- Leads a wire bundle, about 4 mm thick, out of a turning tube and past a circuit board, and holds the cable tie that stops its twist. Datum: the tube's end, level with the rear face of its ball bearing; z outward.
- Tube: 10 mm bore, turning up to 360° each way.
- Bearing: 21 mm outside; only its outer ring stands still.
- Fixed carrier: the bearing's 21 mm bore runs on to a ledge at z 1.9. A 13.2 mm hole goes through the 1.1 mm ledge, with a 2 mm hole 8.5 mm off the axis.
- Board: z 4 to 5.6, with a 15 mm hole. The tie sits 4 mm above it.
- The braid must not chafe. 3,000 a year.

A braid that twists against an edge wears through, so I mould the spout in acetal, which is slippery, and round both ends of its 9 mm bore to 0.7 mm.

A flange of 20.8 mm lies under the carrier's ledge. Its outer 1 mm reaches down to the bearing's outer ring, which traps it without a screw. The rest stays 0.8 mm clear of the turning tube. A 1.8 mm peg in the small hole keeps the spout from turning with the bundle.

The tube part ends 0.5 mm above the board. From there only a tongue 6 mm wide goes on, to 7 mm above the board, so the tie can close round tongue and bundle. A groove 3 mm wide and 0.4 mm deep keeps the tie at its height. The walls have 0.6° of draft, and a flat on the flange takes the gate's scar.

CAD program (build123d, mm):

```python
"""Small cable spout. The brief's datum, the tube's end, lies at z = 48 here; z points outward in both."""

import math
from dataclasses import dataclass
from build123d import *

PITCH = {2: 0.4, 2.5: 0.45, 3: 0.5, 4: 0.7, 5: 0.8, 6: 1, 8: 1.25}
LEAD_IN = 0.5
EDGE = 0.3
TRACK_FIT = 0.1  # h11, so that a bearing passes clear over a seal's track


@dataclass(frozen=True)
class Seam:
    """A stepped, finely turned spigot in a bored H7 socket. A pin clocks it, and radial screws under a blue ring clamp it."""
    d: float
    spigot: float
    fit: float
    band: float
    screw: float
    screw_length: float
    screw_z: float
    rim: float

    @property
    def rebate_r(self): return self.d / 2 - REBATE
    @property
    def band_span(self): return -self.screw_z - self.band / 2, -self.screw_z + self.band / 2
    @property
    def wall(self): return self.rebate_r - self.spigot / 2
    @property
    def thread(self): return self.screw_length + SINK - self.wall + 1.6 * PITCH[self.screw]
    @property
    def nose_r(self): return self.spigot / 2 - NOSE_STEP
    @property
    def groove_z(self): return self.fit + NOSE_LAND + GROOVE_WIDTH / 2
    @property
    def depth(self): return self.groove_z + GROOVE_WIDTH / 2 + GROOVE_LAND
    @property
    def socket_depth(self): return self.depth + END_ROOM
    @property
    def inner_r(self): return self.spigot / 2 - self.rim


SMALL_SEAM = Seam(d=84, spigot=72, fit=7.5, band=7.4, screw=3, screw_length=10, screw_z=5.2, rim=9)
SINK = 0.15
END_ROOM = 0.5
NOSE_STEP = 0.6
NOSE_LAND = 2.5
REBATE = 0.5
RUNNING_GAP = 0.5
GROOVE_WIDTH = 2
GROOVE_LAND = 1.5


@dataclass(frozen=True)
class Size:
    """z runs along the axis from the output to the cap, x along the side branch; the origin is where they cross."""
    name: str
    seam: Seam
    mouth: float
    branch: float
    crotch: float
    slant_z: float
    slant: float
    cap_face: float
    cap_corner: float
    cap_edge: float
    cap_wall: float
    recess: float
    recess_corner: float
    recess_depth: float
    insert: float
    wall: float
    cap_lean: float  # how far the cap's lip stays inside the cap's rim, for the lean of its wall and for play
    land_d: float
    gear_d: float
    gear_z: float
    gear_length: float
    gear_rim: float
    gear_circle: float
    gear_screw: float
    gear_screw_length: float
    spline_d: float
    spline_width: float
    pitch_d: float
    output_circle: float
    output_screw_length: float
    web: float
    journal: float
    stator_d: float
    stator_z: float
    stack: float
    winding: float
    rotor_d: float
    lead_r: float
    lead_slot: float
    sleeve_d: float
    sleeve_top: float
    plate_screw: float
    pillar_r: float
    brake_d: float
    brake_height: float
    brake_circle: float
    disc_d: float
    motor_ring_d: float
    output_ring_d: float
    reader_d: float
    carrier_screw_length: float
    tube_d: float
    board_d: float
    sockets: tuple  # their places on the board
    ratio: int  # one more than the gear's, since its flexspline is held and its ring driven
    rated: float  # what the motor gives without end through the gear, at 73%
    peak: float

    @property
    def r(self): return self.seam.d / 2
    @property
    def bead_r(self): return self.r - self.wall - BEAD
    @property
    def rim_z(self): return RUNNING_GAP - self.mouth
    @property
    def mouth_d(self): return self.land_d + OUTPUT_SEAL_RING
    @property
    def seal_z(self): return COLLAR + RUNNING_GAP - self.mouth
    @property
    def output_z(self): return self.gear_z - self.gear_length
    @property
    def gear_ring(self): return self.gear_circle - 10
    @property
    def spline_ring(self): return self.pitch_d + 2
    @property
    def gear_thread(self): return self.gear_screw_length - self.gear_rim + 1.5
    @property
    def floor_z(self): return self.gear_z + self.gear_thread + 4.5
    @property
    def bearing_d(self): return BEARINGS[self.journal][1]
    @property
    def hub_r(self): return self.bearing_d / 2 + HUB_WALL
    @property
    def hub_front(self): return self.cam_top + HUB_GAP
    @property
    def relief_r(self): return self.gear_ring / 2 - GROOVE_LAND
    @property
    def spring_z(self): return self.hub_front + SEAL_WIDTH + SPRING_SHELF
    @property
    def front_z(self): return self.spring_z + SPRING_ROOM
    @property
    def hub_z(self): return self.front_z + BEARINGS[self.journal][2]
    @property
    def well_z(self): return self.gear_z + BULKHEAD
    @property
    def rear_z(self): return self.sleeve_top - PILOT
    @property
    def brake_z(self): return self.rear_z + BEARINGS[self.journal][2] + LIP
    @property
    def carrier_z(self): return self.brake_z - PILOT
    @property
    def nose_z(self): return self.output_z - CLIP_LAND
    @property
    def shaft_front(self): return self.nose_z - SEAL_WIDTH + 1
    @property
    def seat_z(self): return self.cam_z - CLIP_GROOVE - CLIP_LAND
    @property
    def cam_z(self): return self.output_z + 2
    @property
    def cam_top(self): return self.cam_z + self.spline_width + 2
    @property
    def ring_z(self): return self.brake_z + self.brake_height + RUNNING_GAP
    @property
    def shaft_rear(self): return self.ring_z + RING_HUB
    @property
    def scale_z(self): return self.shaft_rear + RUNNING_GAP + SCALE_THICK
    @property
    def reader_z(self): return self.scale_z + READ_GAP
    @property
    def deck_z(self): return self.reader_z + BOARD_THICK + DECK
    @property
    def tube_bearing_z(self): return self.scale_z + RING_HUB + 0.7
    @property
    def board_z(self): return self.deck_z + BOARD_PILLAR
    @property
    def board_top(self): return self.board_z + BOARD_THICK
    @property
    def boss_z(self): return self.board_top + CAP_PILLAR
    @property
    def track_d(self): return self.journal - TRACK_FIT
    @property
    def drive_d(self): return self.journal - 2
    @property
    def flats(self): return self.journal - 3.5
    @property
    def nose_d(self): return self.journal - 4
    @property
    def rotor_seat(self): return self.journal + 3
    @property
    def tube_front(self): return self.nose_z - SEAL_WIDTH - TUBE_SEAT
    @property
    def tube_rear(self): return self.tube_bearing_z + BEARINGS[self.tube_d][2]
    @property
    def tube_bore(self): return self.tube_d - 2
    @property
    def flange_z(self): return self.tube_front - 1
    @property
    def flange_hub(self): return self.nose_d + SEAL_RING + 5
    @property
    def throat(self): return self.tube_bore - 1
    @property
    def carrier_hub(self): return BEARINGS[self.tube_d][1] + 4
    @property
    def spout_d(self): return self.throat + 4
    @property
    def spout_z(self): return self.tube_rear + TUBE_ROOM + SPOUT_FLANGE
    @property
    def carrier_top(self): return self.spout_z + SPOUT_FLANGE
    @property
    def board_hole(self): return self.spout_d + 2
    @property
    def reader_circle(self): return self.reader_d - 6
    @property
    def way_r(self): return (self.sleeve_d / 2 + self.bead_r) / 2


BEARINGS = {12: (6801, 21, 5), 17: (6803, 26, 5), 20: (6804, 32, 7), 25: (6805, 37, 7)}  # bore: number, outside, width
CLIP_GROOVE = 1.3
CLIP_LAND = 1.5
SMALL = Size(
    "Small", SMALL_SEAM, mouth=58, branch=58, crotch=7, slant_z=33, slant=28,
    cap_face=81, cap_corner=40.5, cap_edge=4, cap_wall=2, recess=68, recess_corner=34, recess_depth=0.6, insert=0.5,
    wall=3.5, cap_lean=0.3, land_d=70, gear_d=80, gear_z=-32, gear_length=26.5, gear_rim=14, gear_circle=74, gear_screw=3, gear_screw_length=20,
    spline_d=60, spline_width=7.5, pitch_d=44, output_circle=54, output_screw_length=10, web=5,
    journal=20, stator_d=52, stator_z=-13.5, stack=16, winding=3.5, rotor_d=32, lead_r=22.5, lead_slot=7,
    sleeve_d=64, sleeve_top=8.5, plate_screw=2.5, pillar_r=29, brake_d=48, brake_height=14, brake_circle=41, disc_d=34,
    motor_ring_d=39, output_ring_d=29, reader_d=51, carrier_screw_length=35, tube_d=12, board_d=72,
    sockets=((-11, -15), (-24, 3), (0, 17), (-1, -24), (10.5, -23), (4, -14), (-10, -26), (-14, 1)), ratio=101, rated=22, peak=44)
BEAD = 1.5
COLLAR = 1.5
PILOT = 2
LIP = 2
SEAL_WIDTH, SEAL_RING, OUTPUT_SEAL_RING = 4, 8, 10  # a ring is the seal's outside less its bore
SPRING_SHELF = 1.5
SPRING_ROOM = 1.5
HUB_WALL, HUB_GAP, BULKHEAD = 3, 3, 8  # the hub reaches into the flexspline, and carries the front bearing close behind the cam
TUBE_SEAT, TUBE_ROOM = 6, 0.8
RING_HUB, SCALE_THICK, READ_GAP = 5, 1.8, 0.6
DECK = 4.5
TONGUE_WIDTH, TONGUE_HEIGHT, TIE_Z, TIE_GROOVE = 6, 7, 4, (3, 0.5)
SPOUT_FLANGE, SPOUT_RIM, SPOUT_PEG, SPOUT_ROUND, SPOUT_DRAFT = 1.1, 1, 2, 0.7, 0.6
MOULD_PLAY, GATE_FLAT = 0.2, 0.4
CAP_PILLAR = 15
BOARD_PILLAR = 8
BOARD_THICK = 1.6
UP = (Align.CENTER, Align.CENTER, Align.MIN)


def chamfered(corners):
    """The points of an outline whose corners are (r, z), or (r, z, chamfer)."""
    points = []
    for before, here, after in zip(corners[-1:] + corners, corners, corners[1:] + corners[:1]):
        if len(here) == 2:
            points.append(here)
            continue
        for other in (before, after):
            share = here[2] / math.dist(here[:2], other[:2])
            points.append((here[0] + (other[0] - here[0]) * share, here[1] + (other[1] - here[1]) * share))
    return points


def half_section(corners):
    with BuildSketch(Plane.XZ) as sketch:
        with BuildLine():
            Polyline(*chamfered(corners), close=True)
        make_face()
    return sketch.sketch


def at_height(points, z):
    return [Pos(x, y, z) for x, y in points]


def spout_peg(s): return [(-s.spout_d / 2 - SPOUT_PEG, 0)]


s = SMALL

bore, r, rim = s.throat / 2, s.spout_d / 2, (BEARINGS[s.tube_d][1] - MOULD_PLAY) / 2
low, mouth, top = s.tube_rear + TUBE_ROOM, s.board_top + RUNNING_GAP, s.board_top + TONGUE_HEIGHT

def wall(z):
    lean = (z - low) * math.tan(math.radians(SPOUT_DRAFT))
    with BuildSketch(Plane.XZ) as section:
        Polygon((bore, low), (r, low), (r, s.spout_z), (r - lean, z), (bore + lean, z), align=None)
        fillet(section.vertices().sort_by(Axis.X)[:3], SPOUT_ROUND)
    return section.sketch

with BuildPart() as part:
    revolve(wall(top), Axis.Z)
    with BuildSketch(Plane.XY.offset(low)):
        with Locations((r, 0)):
            RectangleRounded(2 * (r - bore) + LEAD_IN, TONGUE_WIDTH, 2 * SPOUT_ROUND)
    extrude(amount=top - low + 1, taper=SPOUT_DRAFT, mode=Mode.INTERSECT)
    with Locations((r, 0, s.board_top + TIE_Z)):
        Box(2 * TIE_GROOVE[1], TONGUE_WIDTH, TIE_GROOVE[0], mode=Mode.SUBTRACT)
    revolve(wall(mouth), Axis.Z)
    revolve(half_section([(r, low), (rim - SPOUT_RIM, low), (rim - SPOUT_RIM, s.tube_rear), (rim, s.tube_rear), (rim, s.spout_z, EDGE), (r, s.spout_z)]), Axis.Z)
    with Locations(*at_height(spout_peg(s), s.spout_z)):
        Cylinder((SPOUT_PEG - MOULD_PLAY) / 2, SPOUT_FLANGE, align=UP)
    split(bisect_by=Plane.XZ.offset(GATE_FLAT - rim))

result = part.part
```
